Design the hand's half of a wrist that is turned by hand, 100 a year. Zero is the wrist's centre, x toward the elbow, y toward the thumb, z up. In front it goes onto a 41.06 mm register from x = -6 to 2, which has a 2.6 mm dowel hole 18.25 above the axis and an M2.5 thread on the thumb side at x = -0.5 for a cable saddle, 10.5 x 11 mm at its foot. Behind it a 48 mm socket ring turns on a plastic bush, 24.94 in bore, whose flange rubs at x = 5.5. The ring's bore ends at x = 11, where a plastic friction washer, 1 mm thick and 25.5 in bore, lies between ring and cap. A cap lies from x = 12, with an 11.96 mm pilot reaching to x = 9. It is drawn forward with 480 N by three M3 screws on an 18.5 circle, one of them straight down, with a 2.5 mm dowel straight up. The ring's 3 mm stop pin, at radius 20.5 and straight down at mid-turn, reaches to x = 3.8 and must stop at ±135 degrees. Sweat from behind must not pass.

Most of it is concentric, so it is turned from 6061-T6; holes, groove and flat are milled after, and polishing comes last. The 41.00 mm recess presses onto the register by 0.06 mm. A dowel through the face sets the angle first. Between recess and spigot the web stays closed, 2.8 mm thick at the centre, so sweat has no way through; the M3 holes are blind, and the pressed dowel fills its own.

The spigot is 24.9 mm across, which leaves the bush 0.04 mm, and ends at x = 11.5, half a millimetre short of the cap. The cap therefore clamps the ring and not the spigot. Its 12 mm bore centres the pilot. The stop pin runs in an arc groove 3.5 mm wide and 2 deep, with 1.3 mm of metal left under it. The groove leaves the top free, and the dowel sits there. A flat at y = 23.5 seats the saddle, and its screw passes through to lock the press fit.

The model, in build123d:

```python
"""Wrist body. Drawn along z, which is the brief's x, toward the elbow; x here points down, and y toward the thumb."""

import math
from build123d import *

UP = (Align.CENTER, Align.CENTER, Align.MIN)
PRESS = 0.02
END_PLAY, LEAD_IN = 0.1, 0.3
PITCH = {2: 0.4, 2.5: 0.45, 3: 0.5, 4: 0.5}  # ISO coarse threads, and a fine M4 x 0.5, not used here
CLEAR = {2: 2.4, 2.5: 2.9, 3: 3.4}  # ISO 273 clearance holes
TAP_PAST, DRILL_POINT = 3, 140  # a blind hole is drilled so many pitches past its thread
PIN_D = 3
DOWEL_D = 2.5
DOWEL_IN = 3.5
WRIST_D = 48
BODY_FRONT = -6
BODY_REAR = 5.5
WRIST_EDGE = 0.8
REGISTER_D = 41
CLOCK_AT = (-18.25, 0)
BODY_WEB, SPIGOT_D, SPIGOT_END, SPIGOT_BORE, SPIGOT_FLOOR = 2.2, 25, 11.5, 12, 5  # the web is closed, against sweat from the socket
CAP_PCD = 18.5
CAP_THREAD = 5.5
WRIST_TURN = 135
STOP_R = 20.5
STOP_GROOVE_W = 3.5
STOP_GROOVE_DEPTH = 2
SADDLE_X = -0.5
SADDLE_FLAT = 23.5


def polar(r, degrees, centre=(0, 0)):
    return centre[0] + r * math.cos(math.radians(degrees)), centre[1] + r * math.sin(math.radians(degrees))


def broken(*corners):
    """A lathe's contour (diameter, z) from corners (diameter, z, chamfer), each with its chamfer cut."""
    points = []
    for i, (d, z, *edge) in enumerate(corners):
        here = Vector(d / 2, z)
        near = [Vector(c[0] / 2, c[1]) for c in (corners[i - 1], corners[(i + 1) % len(corners)])]
        points += [here + (p - here).normalized() * edge[0] for p in near] if edge else [here]
    return [(2 * p.X, p.Y) for p in points]


def half_section(contour):
    return Face(Wire.make_polygon([(d / 2, 0, z) for d, z in contour]))


def drill(d, depth, mouth=0, thread=None):
    """Drills down from the current locations, to depth at full diameter. mouth: the countersink's diameter; thread: (size, depth) tapped in it."""
    size, tapped = thread or (d, depth)
    point = d / 2 / math.tan(math.radians(DRILL_POINT / 2))
    top = [(mouth, 0), (size, (size - mouth) / 2)] if mouth else [(size, 0)]
    step = [(size, -tapped), (d, -tapped)] if tapped < depth else []
    add(Solid.revolve(half_section([(0, 0), *top, *step, (d if step else size, -depth), (0, -depth - point)]), 360, Axis.Z), mode=Mode.SUBTRACT)


def tap(size, depth):
    drill(size - PITCH[size], depth + TAP_PAST * PITCH[size], size + LEAD_IN, (size, depth))


def on_side(side, z, *points):
    """Locations on the face at side * z, looking into it."""
    return Locations(*(Location((x, y, side * z), (0 if side > 0 else 180, 0, 0)) for x, y in points))


DOWEL_HOLE = DOWEL_D - PRESS
BODY = broken((0, SPIGOT_FLOOR), (SPIGOT_BORE, SPIGOT_FLOOR), (SPIGOT_BORE, SPIGOT_END, LEAD_IN), (SPIGOT_D - END_PLAY, SPIGOT_END, 0.5), (SPIGOT_D - END_PLAY, BODY_REAR), (WRIST_D, BODY_REAR, WRIST_EDGE),
              (WRIST_D, BODY_FRONT, WRIST_EDGE), (REGISTER_D, BODY_FRONT, LEAD_IN), (REGISTER_D, BODY_WEB), (0, BODY_WEB))
CAP_SCREWS = [polar(CAP_PCD / 2, 120 * n) for n in range(3)]
CAP_KEY = polar(CAP_PCD / 2, 180)
STOP_ARC = WRIST_TURN - math.degrees((STOP_GROOVE_W - PIN_D) / 2 / STOP_R)


def toward_saddle(radius):
    return Locations(Location((0, radius, SADDLE_X), (-90, 0, 0)))


def stop_groove():
    return SlotArc(Edge.make_circle(STOP_R, start_angle=-STOP_ARC, end_angle=STOP_ARC), STOP_GROOVE_W).face()


groove = Pos(0, 0, BODY_REAR) * stop_groove()
with BuildPart() as body:
    revolve(half_section(BODY), Axis.Z)
    extrude(groove, amount=STOP_GROOVE_DEPTH, dir=(0, 0, -1), mode=Mode.SUBTRACT)  # the stop pin runs here
    with on_side(1, SPIGOT_END, *CAP_SCREWS):
        tap(3, CAP_THREAD)
    with on_side(1, SPIGOT_END, CAP_KEY):
        drill(DOWEL_HOLE, DOWEL_IN + 1, DOWEL_D + LEAD_IN)
    with on_side(1, BODY_REAR, CLOCK_AT):
        drill(DOWEL_HOLE, BODY_REAR - BODY_WEB, DOWEL_D + LEAD_IN)
    with toward_saddle(SADDLE_FLAT):
        Box(WRIST_D, WRIST_D, WRIST_D, align=UP, mode=Mode.SUBTRACT)  # flat for the saddle
        drill(CLEAR[2.5], SADDLE_FLAT - REGISTER_D / 2 + 1)

result = body.part
```
